Please design the battery deck of a 7-inch quadcopter. Measured from the aircraft's middle (x left, y to the tail, mm), it rests on eight supports, each with an M3 thread: camera cage at (±12.75, -119.5), pillars at (±15.6, -80.8), (±15.6, -6.9) and (±10.25, 78.5).

Two rubber pads, 24 wide and about 90 long, are stuck on top from y = -100.5 and y = -19, the front one's pointed tail in a notch in the rear one. The pads can be cut to suit your plate. Two 20 mm straps pass under the deck and round its edges, centred on y = -62 and y = 15, and must not creep forward over the pillars. The cage rises in front of the deck from y = -123 forward. When the camera in it is tilted fully up, its lens rises 1.7 mm above the deck's underside, within x = ±5.2 and from y = -116.6 forward.

At full thrust, battery and payload press on the pads with 80 N. Keep the sag under 0.5 mm and the mass low. We build 2,000 a year.

The longest span sets the thickness: 85 mm between the middle and tail pillars. It carries some 36 N of the 80 N, which makes 36 x 85 / 8 = 380 N mm. I use 2.5 mm T700 carbon laminate, routed from sheet. Even across the lattice at least 17 mm of width stays solid, so the stress is about 22 MPa and the sag about 0.25 mm.

That leaves room to lighten it. Triangular openings, with 0.8 mm corner radii for a small cutter, leave diagonal ribs between them, and the pads repeat them.

The deck is 30 mm wide for most of its length. At the four pillars near x = ±15.6 it swells into ears 39 mm wide, which give the screws an edge and stop each strap from creeping forward. The nose ends at y = -122.8, 0.2 mm behind the cage, which then shields the laminate's front edge. A notch in the nose, back to y = -114, clears the raised lens by about 3 mm at the level of the deck's underside, and the lens's collar just below by 1.8 mm.

The straps turn round the deck's lower edges, and square routed carbon saws through a strap, so these edges are rounded to 0.5 mm. The rounding follows the whole outline in one pass of the cutter, so a strap that has crept forward to an ear, or back, still turns round a smooth edge.

The 3.2 mm holes have lead-ins on top, where the screws enter. The underside stays flat on the pillars.

The model, in CadQuery:

```python
"""Top plate."""

import math
import cadquery as cq

PLATE_T = 2.5
M3_HOLE = 3.2
FRONT = dict(motor=(121.5, -99.5), angle=-10, post=107.5)
REAR = dict(motor=(115.5, 99.5), angle=46.8, post=146)


def on_arm(arm, inboard):
    """The point of the plan that lies so far inboard of a left motor."""
    x, y = arm["motor"]
    angle = math.radians(arm["angle"])
    return x - inboard * math.cos(angle), y - inboard * math.sin(angle)


def both(points):
    """Points of the left side, each with its twin on the right."""
    return [(side * x, *rest) for x, *rest in points for side in (1, -1)]


def mirrored(half):
    """A whole outline from its left half."""
    return [*half, *[(-x, y, r) for x, y, r in reversed(half) if x]]


ARM_POSTS = both([on_arm(arm, arm["post"]) for arm in (FRONT, REAR)])
TAIL_X, TAIL_Y = 10.25, 78.5
TAIL_POSTS = both([(TAIL_X, TAIL_Y)])
CAMERA_W = 19
CHEEK_T = 6.5
CAGE_X = (CAMERA_W + CHEEK_T) / 2
CAGE_TOP_Y = -119.5
CAGE_TOPS = both([(CAGE_X, CAGE_TOP_Y)])
TOP_NOSE_Y = -122.8
TOP_HALF, EAR = 15, 19.5
TOP_OUTLINE = [(6.5, -114, 7), (9.5, -119, 2), (9.5, TOP_NOSE_Y, 1), (16, TOP_NOSE_Y, 1), (16, -112, 10), (14, -105, 10), (TOP_HALF, -99, 10),
               *[(x, y + dy, r) for _, y in ARM_POSTS[::2] for x, dy, r in ((TOP_HALF, -8, 4), (EAR, -3, 4), (EAR, 3, 4), (TOP_HALF, 8, 4))],
               (TOP_HALF, 52, 4), (13.5, 56, 4), (14, 82.5, 3), (6.5, 82.5, 3), (5.5, 73.5, 5)]
LATTICE_R = 0.8
STRAP_EDGE_R = 0.5  # the straps turn round the lower edge, and square carbon would saw through them
PAD_FRONTS = (-100.5, -19)
PAD_MIDDLE = [(16.5, 26, 4.8), (37.5, 28, 5), (55, 66.5, 6), (74.5, 83.5, 4.6)]  # fans: base, apex, half width
FAN_BULGE, FAN_R = 1.5, 8
PAD_SIDE = [[(9, 1.5), (9, 13), (2.8, 12)], [(9, 17.5), (9, 34.5), (4.4, 26)], [(9, 41.5), (9, 53), (3.2, 41.5)], [(9, 60), (9, 71.5), (3, 71.5)]]
TAIL_VENT = [(9.8, 58.5), (9.8, 73), (4.8, 66)]
LEAD_IN = 0.3


def outline(corners, radius=0):
    """A sketch through corners (x, y, radius), or (x, y) with one radius for all."""
    points = [c[:2] for c in corners]
    face = cq.Sketch().polygon([*points, points[0]])
    for x, y, *own in corners:
        if r := own[0] if own else radius:
            face = face.vertices(cq.selectors.NearestToPointSelector((x, y, 0))).fillet(r).reset()
    return face


def pad_openings(front=0):
    middle = [[(half, base), (0, apex), (-half, base), (0, base + math.copysign(FAN_BULGE, base - apex), FAN_R)] for base, apex, half in PAD_MIDDLE]
    sides = [[(side * x, y) for x, y in corners] for corners in PAD_SIDE for side in (1, -1)]
    return [[(x, y + front, *own) for x, y, *own in corners] for corners in middle + sides]


plate = (
    cq.Workplane("XY")
    .placeSketch(outline(mirrored(TOP_OUTLINE)))
    .extrude(PLATE_T)
    .faces("<Z")
    .edges()
    .fillet(STRAP_EDGE_R)
)
for opening in [*pad_openings(PAD_FRONTS[0]), *pad_openings(PAD_FRONTS[1]), TAIL_VENT, [(-x, y) for x, y in TAIL_VENT]]:
    plate = plate.cut(cq.Workplane("XY").placeSketch(outline(opening, LATTICE_R)).extrude(PLATE_T))

# screw holes, with a lead-in on top
plate = (
    plate.faces(">Z")
    .workplane(origin=(0, 0, PLATE_T))
    .pushPoints([*CAGE_TOPS, *ARM_POSTS, *TAIL_POSTS])
    .cskHole(M3_HOLE, M3_HOLE + 2 * LEAD_IN, 90)
)

result = plate
```
